Two jaws of a desktop robot arm slide on this part, which also holds their drive and hangs on the wrist's roll disc, 19.2 mm across with four M3 threads on a 14 mm circle. Ahead of that disc's face, the jaw drive fills 12 to 44 mm, 24.7 mm wide and reaching 35 mm below the roll axis; each jaw travels 25.5 mm sideways, its hooks close round rails that lie 18 to 25 mm above and below the axis, with a 45° lip that begins at 55 mm, its slider bears at 62 mm, and its rack, at 51 to 60 mm, reaches 36 mm past centre when closed. Each finger pushes with 30 N at 110 mm; a camera stalk with a foot 22.6 mm wide and a 3 mm toe seats 15.8 mm above the axis with screws at 29.3 mm, a cover on each side fixes at 27.5 mm, the drive's flat bus lead, 4 mm wide, comes in under the left cover and its last loop must stay ahead of the wrist, and the yearly number is 300.

The hard load is the jaws' twist. 30 N at the fingertip, 56 mm ahead of the rack's teeth, makes 1.7 N m. Across a jaw only 12 mm wide that would press with about 140 N. So each rail carries a small lip, 1.5 mm high, in front of the rack's tail. The base grows to about 45 mm and the force falls to 37 N.

The rails are 75 mm long on a frame that flares out from the drive's housing. I print the body in PLA standing on the rails' noses. Every face that a jaw slides on then lies on the bed, on top or upright, and none rests on supports.

The screws to the roll disc go in through the empty drive pocket. The drive's tail hangs out below, on two rear ears.

On top, the stalk's foot slides back until its toe is under a lip, so the two screws don't take a knock alone.

The model, in CadQuery:

```python
"""Gripper body.

x runs forward along the roll axis, y to the left and z up. The roll disc's face lies at x = 58, so a place ahead of that face has 58 added here.
"""

import cadquery as cq

SIDES = (1, -1)
WRIST_SERVO_X = 39.6
GRIPPER_SERVO_X = 86
SERVO_HEAD, SERVO_W = 10.2, 24.7
SERVO_FACE, SERVO_STEP, SERVO_RIB = 16, 14.5, 17.5  # half heights: screw faces, output end, raised middle
SERVO_RIB_W = 14
SERVO_RIB_X = (11, 34)
SERVO_HOLE_Y = 10.25
SERVO_HOLE_NEAR = 8.3
SERVO_HOLE_BACK = 32.75
IDLER_PIN_Z = 18
DISC_D, DISC_Z, DISC_CIRCLE = 19.2, 18.4, 14
M3_CLEAR = 3.2
M3_BORE = 6.2
M2_CLEAR = 2.4
M2_BORE = 4.4
M2_PILOT = 1.6
M25_PILOT = 2
SERVO_SEAT = 18  # where the servo screws' heads bear
DEEP_SEAT = 24  # where the M3 x 8 screws bear, from the servo's middle
FIT, ROOM, LEAD_IN = 0.2, 0.2, 0.6  # a side in the servo pockets; round what mustn't touch; at mouths
POCKET_Y = SERVO_W / 2 + FIT
POCKET_Z = SERVO_FACE + FIT
CRUSH_FOOT, CRUSH_Z = 1, 12  # pointed crush ribs on a pocket's sides, one FIT high, that take up the printer's scatter
LAND_FOOT, LAND_TOP = 2, 1.2  # flat lands, one FIT high, that the servo screws clamp
GROOVE_DEPTH = 1.8  # for the disc's centre screw
DISC_ROOM, SHAFT_SLOT = 20.2, 7
PORT_WINDOW_X, PORT_WINDOW_Y = (10.8, 19), 10.6
EAR_T = 4
EAR_TOP = 36
GUSSET_Y = 15
REAR_GUSSET_Z = -5
POST_D, POST_PILOT, POST_Y, POST_EDGE = 5, 7.8, 27.8, 0.3
CLIP_L, CLIP_T, CLIP_W, CLIP_SLOT = 4, 1.4, 4.8, 1.5  # a hook that keeps a bus lead in its lane, and that the cover shuts
SNAP_REACH, SNAP_T, SNAP_BEAD = 4, 1.2, 0.4  # the one clip without a cover has a longer, thinner finger that snaps over its lead
GRIPPER_POST = 85.5
SIDE_RELIEF_Y, SIDE_RELIEF_Z, RELIEF_WEB = 16, 12, 4  # pockets under the covers
BODY_X, BODY_Y, BODY_Z = 62, 20, 17
FRAME_FACE, FRAME_Z, FRAME_IN, FRAME_Y = 108.4, 22.2, 18, 37.5
FRAME_PLAN = [(97.5, 14), (104.5, FRAME_Y), (FRAME_FACE, FRAME_Y)]
LIP_X = (113, 118)
LIP_Z = 25
NOSE_X = 120
NOSE_Z = 20
LEAD_CHANNEL = (72, 82)  # under the left cover's skirt
FRAME_SEAT = 20  # where the two front servo screws bear
RACK_X = (108.8, 118)
GUIDE_X, GUIDE_Z, GUIDE_L = RACK_X[1] + ROOM, 16.5, 32  # a lip on each rail in front of its rack's tail
STALK_FOOT_X, STALK_FOOT_Y, STALK_FOOT_Z, STALK_SCREW = (75.5, 90.5), 11.3, (15.8, 18.8), (87.3, 6.5)
TOE_L, TOE_Z, HEEL_L, TOE_PLAY = 3, (12.5, 14.7), 4, 0.3  # hooks the foot under a lip of the gripper body
CHANNEL_CLIP = (sum(LEAD_CHANNEL) / 2, SIDE_RELIEF_Y, -14.5)
EAR_CLIP = (GRIPPER_SERVO_X - SERVO_FACE - EAR_T, (PORT_WINDOW_Y + GUSSET_Y) / 2, -20.8)  # keeps the last loop ahead of the wrist

CENTRE = [(0, 0)]
STALK_SPOTS = [(STALK_SCREW[0], s * STALK_SCREW[1]) for s in SIDES]
SERVO_7 = cq.Plane((WRIST_SERVO_X, 0, 0), (0, 0, 1), (1, 0, 0))
SERVO_8 = cq.Plane((GRIPPER_SERVO_X, 0, 0), (0, 0, -1), (1, 0, 0))
# the plane along the servo's tail and output, with its normal across the servo
BESIDE = cq.Plane((GRIPPER_SERVO_X, 0, 0), (0, 0, -1), (0, -1, 0))
# the plane across the servo and along its output, with its normal toward the tail
ATHWART = cq.Plane((GRIPPER_SERVO_X, 0, 0), (0, 1, 0), (0, 0, -1))


def both_sides(half):
    """An outline that is symmetric about its first axis."""
    return [*half, *((u, -v) for u, v in reversed(half))]


def block(x0, x1, y0, y1, z0, z1, on="XY"):
    return (
        cq.Workplane(on)
        .workplane(offset=z0)
        .moveTo((x0 + x1) / 2, (y0 + y1) / 2)
        .rect(x1 - x0, y1 - y0)
        .extrude(z1 - z0)
    )


def rounds(plane, spots, d, start, end):
    """Holes or bosses of one diameter."""
    return cq.Workplane(plane).workplane(offset=start).pushPoints(spots).circle(d / 2).extrude(end - start)


def roll_holes(d, start, end):
    return (
        cq.Workplane(SERVO_7)
        .workplane(offset=start)
        .polarArray(DISC_CIRCLE / 2, 45, 360, 4)
        .circle(d / 2)
        .extrude(end - start)
    )


def servo_screw_holes(way, x, seat=SERVO_SEAT, out=40):
    spots = [(x, s * SERVO_HOLE_Y) for s in SIDES]
    clear = rounds(SERVO_8, spots, M2_CLEAR, way * SERVO_STEP, way * seat)
    return clear.union(rounds(SERVO_8, spots, M2_BORE, way * seat, way * out))


def servo_pocket(x0, x1):
    """A 25.1 x 32.4 pocket for the 24.7 x 32 case: four crush ribs centre its sides, and four lands lie under the screws in its faces.
    A channel takes the raised middle of each face."""
    rib = [(-CRUSH_FOOT / 2, 0), (0, FIT), (CRUSH_FOOT / 2, 0)]
    land = [(-LAND_FOOT / 2, 0), (-LAND_TOP / 2, FIT), (LAND_TOP / 2, FIT), (LAND_FOOT / 2, 0)]
    quarter = [
        *((POCKET_Y - h, CRUSH_Z + u) for u, h in rib),
        (POCKET_Y, POCKET_Z),
        *((SERVO_HOLE_Y - u, POCKET_Z - h) for u, h in land),
    ]
    outline = both_sides([*quarter, *((-y, z) for y, z in reversed(quarter))])
    pocket = cq.Workplane(ATHWART).workplane(offset=x0).polyline(outline).close().extrude(x1 - x0)
    half_w, half_h = SERVO_RIB_W / 2 + ROOM, SERVO_RIB + ROOM
    return pocket.union(block(SERVO_RIB_X[0] - ROOM, x1, -half_w, half_w, -half_h, half_h, SERVO_8))


def pocket_mouth(x):
    """A lead-in round the pocket and onto its ribs, where it opens at x."""
    return (
        cq.Workplane(ATHWART)
        .workplane(offset=x - 2 * FIT)
        .rect(2 * (POCKET_Y - 2 * FIT), 2 * (POCKET_Z - 2 * FIT))
        .workplane(offset=2 * FIT + LEAD_IN)
        .rect(2 * (POCKET_Y + LEAD_IN), 2 * (POCKET_Z + LEAD_IN))
        .loft(ruled=True)
    )


def lead_clip(foot, out, mouth, snaps=False):
    """A finger that keeps a flat lead on the wall at foot; the lead is laid in sideways. One that snaps is longer, ends in a bead and lies in the layers."""
    half, top = CLIP_W / 2, CLIP_SLOT + (SNAP_T if snaps else CLIP_T)
    if snaps:
        end = [(half + SNAP_REACH, CLIP_SLOT), (half + SNAP_REACH + SNAP_BEAD, CLIP_SLOT - SNAP_BEAD)]
    else:
        end = [(half, CLIP_SLOT)]
    tip, lip = (v + LEAD_IN for v in end[-1])
    finger = [(-half - CLIP_T, 0), (-half, 0), (-half, CLIP_SLOT), *end, (tip, lip), (tip, top), (-half - CLIP_T, top)]
    plane = cq.Plane(foot, mouth, cq.Vector(*mouth).cross(cq.Vector(*out)))
    return cq.Workplane(plane).polyline(finger).close().extrude(CLIP_L / 2, both=True)


body = block(BODY_X, FRAME_FACE, -BODY_Y, BODY_Y, -BODY_Z, BODY_Z)
body = body.union(cq.Workplane("XY").polyline(both_sides(FRAME_PLAN)).close().extrude(FRAME_Z, both=True))

# the upper rail: a wall, a lip for the jaws' hooks and the nose that they slide on
rail = (
    cq.Workplane("XZ")
    .polyline([
        (FRAME_FACE, FRAME_IN),
        (FRAME_FACE, FRAME_Z),
        (LIP_X[0], FRAME_Z),
        (LIP_X[0] + LIP_Z - FRAME_Z, LIP_Z),  # the lip's back lies at 45 degrees
        (LIP_X[1], LIP_Z),
        (LIP_X[1], NOSE_Z),
        (NOSE_X, NOSE_Z),
        (NOSE_X, FRAME_IN),
    ])
    .close()
    .extrude(FRAME_Y, both=True)
)
guide = (
    cq.Workplane("XY")
    .workplane(offset=GUIDE_Z)
    .polyline([(GUIDE_X + LEAD_IN, 0), (NOSE_X, 0), (NOSE_X, -GUIDE_L), (GUIDE_X, -GUIDE_L), (GUIDE_X, -LEAD_IN)])
    .close()
    .extrude(FRAME_IN - GUIDE_Z)
)
rail = rail.union(guide)
body = body.union(rail).union(rail.rotate((0, 0, 0), (1, 0, 0), 180))
body = body.cut(block(FRAME_PLAN[0][0], GRIPPER_SERVO_X + POCKET_Z, -POCKET_Y, POCKET_Y, BODY_Z, FRAME_Z))

# two ears behind the standing servo, on gussets that leave its ports free
ear_back = -SERVO_FACE - EAR_T
ear = block(PORT_WINDOW_X[1], EAR_TOP, SERVO_RIB_W / 2 + ROOM, GUSSET_Y, ear_back, -SERVO_FACE, SERVO_8)
gusset = (
    cq.Workplane(BESIDE)
    .workplane(offset=-GUSSET_Y)
    .polyline([(EAR_TOP, ear_back), (EAR_TOP, -SERVO_FACE + 1), (BODY_Z, REAR_GUSSET_Z), (BODY_Z, ear_back)])
    .close()
    .extrude(GUSSET_Y - PORT_WINDOW_Y)
)
ear = ear.union(gusset)
body = body.union(ear).union(ear.mirror("XZ"))

# takes the servo output end first, without its disc, down to a stop
body = (
    body.cut(servo_pocket(-SERVO_HEAD, EAR_TOP + 2))
    .cut(pocket_mouth(EAR_TOP - LEAD_IN))
    .cut(block(-SHAFT_SLOT / 2, EAR_TOP, -SHAFT_SLOT / 2, SHAFT_SLOT / 2, -IDLER_PIN_Z - ROOM, SERVO_RIB + ROOM, SERVO_8))
    .cut(rounds(SERVO_8, CENTRE, DISC_ROOM, 0, SERVO_FACE + 10))
    .cut(block(*PORT_WINDOW_X, -PORT_WINDOW_Y, PORT_WINDOW_Y, BODY_X - GRIPPER_SERVO_X, 0, SERVO_8))
    .cut(servo_screw_holes(-1, SERVO_HOLE_BACK))
    .cut(servo_screw_holes(1, SERVO_HOLE_NEAR, FRAME_SEAT, FRAME_FACE - GRIPPER_SERVO_X))
)

# the boss that sits on the roll servo's disc; its four screws go in from the next servo's pocket
body = (
    body.union(rounds(SERVO_7, CENTRE, DISC_D, DISC_Z, BODY_X - WRIST_SERVO_X))
    .cut(rounds(SERVO_7, CENTRE, M3_BORE, DISC_Z, DISC_Z + GROOVE_DEPTH))
    .cut(roll_holes(M3_CLEAR, DISC_Z, DEEP_SEAT))
    .cut(roll_holes(M3_BORE, DEEP_SEAT, GRIPPER_SERVO_X - SERVO_FACE - WRIST_SERVO_X))
)

# pockets in the walls beside the standing servo, on each side of the cover's post
for x0, x1 in (
    (GRIPPER_SERVO_X - SERVO_FACE + 1, GRIPPER_POST - RELIEF_WEB),
    (GRIPPER_POST + RELIEF_WEB, GRIPPER_SERVO_X + SERVO_FACE - RELIEF_WEB),
):
    relief = block(x0, x1, SIDE_RELIEF_Y, BODY_Y, -SIDE_RELIEF_Z, SIDE_RELIEF_Z).edges("|Y").chamfer(2)
    body = body.cut(relief).cut(relief.mirror("XZ"))

body = body.cut(block(*LEAD_CHANNEL, SIDE_RELIEF_Y, BODY_Y, -BODY_Z, 0))
body = body.union(lead_clip(CHANNEL_CLIP, (0, 1, 0), (-1, 0, 0)))
body = body.union(lead_clip(EAR_CLIP, (-1, 0, 0), (0, 0, -1), snaps=True))

# posts that locate a cover on each side and take its screws
post = (
    cq.Workplane("XZ", origin=(GRIPPER_POST, -BODY_Y, 0))
    .circle(POST_D / 2)
    .extrude(POST_Y - BODY_Y)
    .faces("<Y")
    .chamfer(POST_EDGE)
    .faces("<Y")
    .workplane()
    .hole(M2_PILOT, POST_PILOT)
)
body = body.union(post).union(post.mirror("XZ"))

# the seat of the camera stalk, which slides back until its toe is under the lip
back, width = STALK_FOOT_X[0] - ROOM, STALK_FOOT_Y + ROOM
body = (
    body.cut(block(back, STALK_FOOT_X[1] + TOE_L + ROOM, -width, width, STALK_FOOT_Z[0], BODY_Z))
    .cut(block(back, STALK_FOOT_X[0] + HEEL_L + TOE_L + ROOM, -width, width, TOE_Z[0] - TOE_PLAY, BODY_Z))
    .cut(block(back - TOE_L, back, -width, width, TOE_Z[0] - TOE_PLAY, TOE_Z[1] + TOE_PLAY))
    .cut(rounds("XY", STALK_SPOTS, M25_PILOT, 0, BODY_Z))
)

result = body
```
